A drone's camera module has to tilt by hand from level to 30 degrees down. Design the piece that holds it. All sizes count from the tilt axis, and the lens looks forward.

- Module: base 5 x 5 x 2.2 mm; lens 3.9 mm thick, 4.5 mm long; flat cable 5 mm wide leaving the back. Glued in from behind.
- Pod: a notch 9.2 mm wide. In each side wall is a slot for a 1.6 mm pin, reaching 5.65 mm from the middle.
- Upper stop: the pod's front edge, 3.6 mm above the axis and at least 1.55 mm ahead of it. The pod's front face is 2.77 mm ahead of the axis.
- Lower stop: a kerb whose upright face is 2.4 mm behind the axis, its top 0.75 mm below it.
- A foam pad above, its free face 3.15 mm up, gives the friction and must still rub at full tilt.
- Protect the lens from fingers and the floor.

Both stops and the friction face can be shaped into one small ABS moulding, so nothing else is needed but the pad.

The block is 8.8 mm wide, with 0.2 mm free on each side, and 7.2 mm high. Its flat top meets the pod's edge when level. Behind the axis the top becomes an arc of 3.6 mm radius, which keeps the foam squeezed above the axis as it turns under the pad. The lower rear corner is bevelled so that at 30 degrees the bevel stands upright, flat against the kerb.

Two 1.6 mm pins span 11.3 mm. The tool parts through them and opens along the lens's axis, which also cores the pocket and the bore.

The pocket is 5.14 mm square, leaving 0.07 mm a side for glue, and is open at the back for the cable. The 7.0 mm barrel ends 0.4 mm ahead of the lens, so a flat surface touches the barrel first. It lies 0.1 mm inside the block's top and bottom and leaves 1.4 mm of wall round the bore. A 7.7 mm barrel would stand 0.25 mm proud of the block. That lip would trap a tool that parts straight through the pins, and its shoulder, 2.7 mm ahead of the axis, would overlap the pod's front wall by 0.07 mm, which would stop the lens about 1 degree short of level unless the pins shifted in their slots.

The model, in build123d:

```python
"""Lens carrier."""

import math
from build123d import *

POD_WALL = 1.05
DRAFT = 1.0
LEAST_DRAFT = 0.6
PIN_D = 1.6
TILT = 30
BLOCK_W, BLOCK_H, BLOCK_FRONT, BLOCK_REAR, BLOCK_PLAY = 8.8, 7.2, -2.7, 2.2, 0.2
BARREL_D, BARREL_FRONT, LENS_D = 7.0, -6.5, 3.9  # the barrel stays within the block's height, clear of the pod's edge and free to leave the tool
SENSOR, SENSOR_FRONT, SENSOR_T, GLUE_GAP = 5.0, -1.6, 2.2, 0.07
ARC_BRIDGE = 1.6  # the carrier's arc has its full width so far behind the pivot
LENS_NOTCH_W = BLOCK_W + 2 * BLOCK_PLAY
LENS_NOTCH_REAR = BLOCK_REAR + BLOCK_PLAY
PIN_SPAN = LENS_NOTCH_W + 2 * POD_WALL


def sin(degrees):
    return math.sin(math.radians(degrees))


def cos(degrees):
    return math.cos(math.radians(degrees))


def oblong(plane, x0, x1, y0, y1, radius=0.0):
    with BuildSketch(plane) as sketch:
        with Locations(((x0 + x1) / 2, (y0 + y1) / 2)):
            if radius:
                RectangleRounded(abs(x1 - x0), abs(y1 - y0), radius)
            else:
                Rectangle(abs(x1 - x0), abs(y1 - y0))
    return sketch.sketch


def module_seat():
    """A square pocket for the camera module's base, open below and above behind it, and a bore for its lens."""
    half = SENSOR / 2 + GLUE_GAP
    with BuildPart() as seat:
        extrude(oblong(Plane.XZ.offset(-SENSOR_FRONT), -half, half, -half, half), SENSOR_FRONT - BLOCK_REAR, taper=-LEAST_DRAFT)
        with BuildSketch(Plane.XZ.offset(-BARREL_FRONT)):
            Circle(LENS_D / 2 + GLUE_GAP)
        extrude(amount=BARREL_FRONT - SENSOR_FRONT, taper=-LEAST_DRAFT)
        for back, z in ((SENSOR_FRONT + SENSOR_T, -BLOCK_H), (ARC_BRIDGE, BLOCK_H)):
            extrude(oblong(Plane.XZ.offset(-back), -half - 0.1, half + 0.1, 0, z), back - BLOCK_REAR)
    return seat.part


with BuildPart() as carrier:
    # The bevel under its back meets the pod's kerb at full tilt; the arc on top runs on the lens pad
    top, stop = BLOCK_H / 2, LENS_NOTCH_REAR
    arc_end = (BLOCK_REAR, math.sqrt(top**2 - BLOCK_REAR**2))
    with BuildSketch(Plane.YZ):
        with BuildLine():
            Polyline((0, top), (BLOCK_FRONT, top), (BLOCK_FRONT, -top), ((stop - top * sin(TILT)) / cos(TILT), -top), (BLOCK_REAR, (BLOCK_REAR * cos(TILT) - stop) / sin(TILT)), arc_end)
            RadiusArc((0, top), arc_end, top)
        make_face()
    extrude(amount=BLOCK_W / 2, both=True)
    with BuildSketch(Plane.XZ.offset(-BLOCK_FRONT)):
        Circle(BARREL_D / 2)
    extrude(amount=BLOCK_FRONT - BARREL_FRONT, taper=DRAFT)
    fillet(carrier.edges().group_by(Axis.Y)[0], 0.6)
    with Locations(Plane.YZ):
        Cylinder(PIN_D / 2, PIN_SPAN)
    add(module_seat(), mode=Mode.SUBTRACT)

result = carrier.part
```
